The roof of a round floor robot closes the body and takes the hands that lift its 3 kg. Heights are from the floor, x and y from the body's centre, nose toward −y. It lands on eight posts with tops at z 62.5, at (±61, −29), (±91.5, −74.5), (±146, −8) and (±120, 93); a 2.9 mm thread-forming screw stands 7 mm out of each. Behind y 3.5 it meets a wall of radius 160.3 to 162.5, its edge at z 72.3. In front, a bumper of inner radius 160.2, top at z 71.8, slides back 4 mm beneath it. A trim disc 292 across and 2.5 thick lies flush at z 80. A 20 mm button passes at (0, −100) and hangs from (±5.5, −72), seat at z 70.2. The bin's tongue, 14 wide and up to z 75, leaves at the rear. Ledges at z 69 (front, radius 132 to 155) and z 68.6 (y 67 to 126) can take load. Two microswitches, tops at z 67.8, sit on upright pegs at (±104.6, −38.5), and the roof must keep them there. 50,000 a year.

Hands, knocks and parcel drops call for a tough plastic, so this is PC-ABS, injection moulded with 2.5 mm walls and parted at the seam. The front edge has a radius of 159 and ends at z 72.3, so the bumper passes under it with 0.5 mm to spare.

The trim disc lies in a recess 2.5 deep, which leaves a flat ceiling 2.5 thick. Three rings and twelve spokes, 1.5 wide and 1.5 high, stiffen it. Thin walls hang from it to 0.1 mm above the two ledges, so a push on the middle goes into the body after a small bend. Two short posts end 0.2 mm above the microswitches and keep them on their pegs.

Eight bosses, 6 mm across at their tips, reach down to the posts; their pilot holes are 2.3 across and 13 deep. Eight fins fit inside the rear wall with 0.2 mm of play. Before the screws go in, they centre the shell from side to side and stop it sliding back; nothing stops it sliding forward until the screws place it. A notch 14.8 wide and 3 high lets the bin's tongue out.

The model, in FreeCAD:

```python
"""Top shell."""

import math
import FreeCAD as App
import Part
from FreeCAD import Vector

WALL, THIN, DRAFT = 2.5, 2.0, 0.6
PILOT = 2.3
BOSS = 6.0
SMALL_PILOT = 1.75
SMALL_BOSS = 4.8
SIDES = (1, -1)  # left, right
RADIUS, HEIGHT = 163, 80
LEDGE = 19
SEAM = 72.3
GAP = 3.5  # bumper and rear wall each end this far from the middle
TOWERS = [(s * x, y) for x, y in ((61, -29), (91.5, -74.5), (146, -8), (120, 93)) for s in SIDES]
TOWER_SEAT = 60
TOP_FRONT_R, LID_R, LID_T = 159, 146, 2.5
CEILING = HEIGHT - LID_T - WALL
BUTTON_AT = (0, -100)
BUTTON_D = 20
BUTTON_ROOT = -75
BUTTON_Z = 69
BUTTON_SCREWS = [(s * 5.5, BUTTON_ROOT + 3) for s in SIDES]
RIM_R = (132, 155.6)
RIM_Z = (42, 66.5)
MODULE = 0.7
PINION = 10
WHEEL = 38
CENTRES = MODULE * (PINION + WHEEL) / 2
AXLE_Y = 5
ARM_L = 3 * CENTRES
ARM_TILT = 11
PIVOT_Y = AXLE_Y - ARM_L * math.cos(math.radians(ARM_TILT))
HOOD_LOW = 62
SWITCH_T = 5.8
SWITCH_PRESSED = 5.8
FINGER_FACE = 2
FINGER_BEND = 1.6
DROP_SWITCH = (104.6, PIVOT_Y + FINGER_FACE - 0.2 - FINGER_BEND + SWITCH_PRESSED)
BIN_X = 99
BAY_WALL = (67.2, 70)
ROOF_Z = 66.6
HOOK_W = 12
HOOK_GATE = 75.3


def lean(height, draft=DRAFT):
    """How far a drafted wall moves in over this height."""
    return height * math.tan(math.radians(draft))


def rect(x0, x1, y0, y1, z0, z1):
    """The rectangle at z0, extruded to z1 and narrowing on its way by the draft."""
    m = lean(abs(z1 - z0))
    low, high = (0, m) if z1 > z0 else (m, 0)
    # a wedge tapers along y, so it is made lying down and then stood up
    wedge = Part.makeWedge(x0 + low, min(z0, z1), -y1 + low, -y1 + high, x0 + high,
                           x1 - low, max(z0, z1), -y0 - low, -y0 - high, x1 - high)
    return wedge.rotated(Vector(0, 0, 0), Vector(1, 0, 0), 90)


def disc(d, z0, z1, at=(0, 0), draft=DRAFT):
    """The disc at z0, extruded to z1 and narrowing on its way by the draft."""
    low, high = d / 2, d / 2 - lean(abs(z1 - z0), draft)
    if z1 < z0:
        low, high = high, low
    return Part.makeCone(low, high, abs(z1 - z0), Vector(at[0], at[1], min(z0, z1)))


def ring(d_out, d_in, z0, z1):
    """A ring whose wall narrows from both sides."""
    return disc(d_out, z0, z1).cut(disc(d_in, z0, z1, draft=-DRAFT))


def bar(r0, r1, angle, width, z0, z1):
    """A radial bar from r0 to r1."""
    return rect(r0, r1, -width / 2, width / 2, z0, z1).rotated(Vector(0, 0, 0), Vector(0, 0, 1), angle)


def paired(x0, x1, y0, y1, z0, z1):
    """A drafted rectangle and its mirror image on the other side."""
    return [rect(x0, x1, y0, y1, z0, z1), rect(-x1, -x0, y0, y1, z0, z1)]


def bosses(shape, places, z0, z1, depth, d=BOSS, pilot=PILOT):
    """Hanging screw bosses, d across at their tip z1, cored to the depth given."""
    shape = shape.fuse([disc(d + 2 * lean(abs(z1 - z0)), z0, z1, at) for at in places]).removeSplitter()
    # drafted holes for thread-forming screws
    return shape.cut([disc(pilot + 2 * lean(3), z1, z1 + depth, at) for at in places])


def crown(r, top, edge):
    a = Vector(0, 0, SEAM)
    b = Vector(r, 0, SEAM)
    c = Vector(r - 0.1, 0, top - edge)
    mid = Vector(r - 0.1 - 0.3 * edge, 0, top - 0.29 * edge)
    d = Vector(r - 0.1 - edge, 0, top)
    e = Vector(0, 0, top)
    profile = Part.Wire([
        Part.LineSegment(a, b).toShape(),
        Part.LineSegment(b, c).toShape(),
        Part.Arc(c, mid, d).toShape(),
        Part.LineSegment(d, e).toShape(),
        Part.LineSegment(e, a).toShape(),
    ])
    return Part.Face(profile).revolve(Vector(0, 0, 0), Vector(0, 0, 1), 360)


rear_r = RADIUS - lean(SEAM - LEDGE)
shell = crown(rear_r, HEIGHT, 5).common(rect(-200, 200, GAP + 0.5, 200, SEAM, HEIGHT + 1))
shell = shell.fuse(crown(TOP_FRONT_R, HEIGHT, 5)).removeSplitter()
room = crown(rear_r - WALL, HEIGHT - WALL, 2.6).common(rect(-200, 200, GAP + 3, 200, SEAM, HEIGHT))
room = room.fuse(crown(TOP_FRONT_R - WALL, HEIGHT - WALL, 2.6)).removeSplitter()
shell = shell.cut(room.cut(disc(2 * LID_R + 5, HEIGHT, CEILING, draft=10)))
shell = bosses(shell, TOWERS, HEIGHT - 1.5, TOWER_SEAT + WALL, 13)
shell = shell.cut(disc(2 * LID_R + 0.6, HEIGHT, HEIGHT - LID_T, draft=2))

# stiffening rings and spokes
for r in (25, 50, 80):
    shell = shell.fuse(ring(2 * r + 1.5, 2 * r - 1.5, CEILING + 0.5, CEILING - 1.5)).removeSplitter()
spokes = [bar(25, LID_R, a, 1.5, CEILING + 0.5, CEILING - 1.5) for a in range(15, 360, 30)]
shell = shell.fuse(spokes).removeSplitter()

# these and the next pair end 0.1 above the two ledges
props_z = (CEILING + 0.5, RIM_Z[1] + WALL + 0.1)
props = ring(2 * RIM_R[0] + 8, 2 * RIM_R[0] + 4.4, *props_z).common(rect(-112, 112, -200, 0, *props_z))
shell = shell.fuse(props).removeSplitter()
shell = shell.fuse(paired(26, BIN_X, BAY_WALL[0] + 0.6, BAY_WALL[0] + 2.4, CEILING + 0.5, ROOF_Z + THIN + 0.1)).removeSplitter()

# fins that locate it in the rear wall
fins = [bar(153, rear_r - 2.3, angle, 1.5, HEIGHT - WALL + 0.1, SEAM - 6) for a in (8, 14, 30, 42) for angle in (a, 180 - a)]
shell = shell.fuse(fins).removeSplitter()

# these keep the switches on their pegs
keepers = paired(DROP_SWITCH[0] - 3, DROP_SWITCH[0] + 3, DROP_SWITCH[1] - 3, DROP_SWITCH[1] - 1.2, CEILING + 0.5, HOOD_LOW + SWITCH_T + 0.2)
shell = shell.fuse(keepers).removeSplitter()

shell = bosses(shell, BUTTON_SCREWS, CEILING + 1, BUTTON_Z + 1.2, 6.2, SMALL_BOSS, SMALL_PILOT)
shell = shell.cut(Part.makeCylinder((BUTTON_D + 0.8) / 2, HEIGHT - SEAM, Vector(*BUTTON_AT, SEAM)))
shell = shell.cut(rect(-HOOK_W / 2 - 1.4, HOOK_W / 2 + 1.4, 155, RADIUS, SEAM, HOOK_GATE))  # lets the bin's tongue out

result = shell.removeSplitter()
Part.show(result)
```
